Cover the live front end of a battery pack before a thin tube is shrunk over it. The end is 74.2 mm wide and 18.4 mm high with half-round sides; take its centre as datum, y to the side and z up.

Seven sense wires, 1.5 mm thick, must come out at z = 7.4 mm: two about y = -18.6, three about y = 0 and two about y = 18.6 mm, side by side. Two copper straps, 9 mm wide, pass out at y = ±18.6 mm, between z = -7.35 and -6.75 mm. Behind the cover are links and a fuse at up to 14.4 V. The cover is fixed to the fuse's flat face. One a pack makes 40,000 a year.

This is a flat insulator with five ways out, so I cut it from self-adhesive fibre paper, 0.5 mm thick, with a steel-rule die. The paper is tough enough to keep the links' edges off the tube.

Its outline is that of the pack's end, 74.2 x 18.4 mm, so it supports the tube round most of the edge. All openings are notches in the edge, not holes: the wires and straps are already fixed when the barrier goes on, and this way none has to be threaded through it.

Three notches in the top are 5 mm wide, since three wires abreast take 4.5 mm, and reach down to z = 6.6 mm, just under the wires. Two in the bottom are 10 mm wide, which leaves 0.5 mm each side of a strap, and reach up to z = -6.5 mm, 0.25 mm above it.

CAD program (CadQuery, mm):

```python
"""Front barrier, drawn lying flat: x here is the brief's y, and y here is its z. The sense wires leave above the links, and the straps' feet below them."""

import cadquery as cq

CELL_D = 18.4
CELL_PITCH = 18.55
DIVIDER_T = 0.15
PAIR_Y = CELL_PITCH + DIVIDER_T / 2
LINK_H = 13
CARD_T = 0.5
WIRE_NOTCH = (5, 2.6)
STRAP_W = 9
PACK_W = 2 * PAIR_Y + CELL_PITCH + CELL_D


def make_rear_barrier():
    return cq.Workplane("XY").slot2D(PACK_W, CELL_D).extrude(CARD_T)


wire_notches = (
    cq.Workplane("XY")
    .pushPoints([(x, CELL_D / 2) for x in (-PAIR_Y, 0, PAIR_Y)])
    .box(WIRE_NOTCH[0], 2 * WIRE_NOTCH[1], CARD_T, centered=(True, True, False))
    .edges("|Z")
    .fillet(0.6)
)

strap_notches = (
    cq.Workplane("XY")
    .pushPoints([(x, -CELL_D / 2) for x in (-PAIR_Y, PAIR_Y)])
    .box(STRAP_W + 1, CELL_D - LINK_H, CARD_T, centered=(True, True, False))
    .edges("|Z")
    .fillet(0.6)
)

result = make_rear_barrier().cut(wire_notches).cut(strap_notches)
```
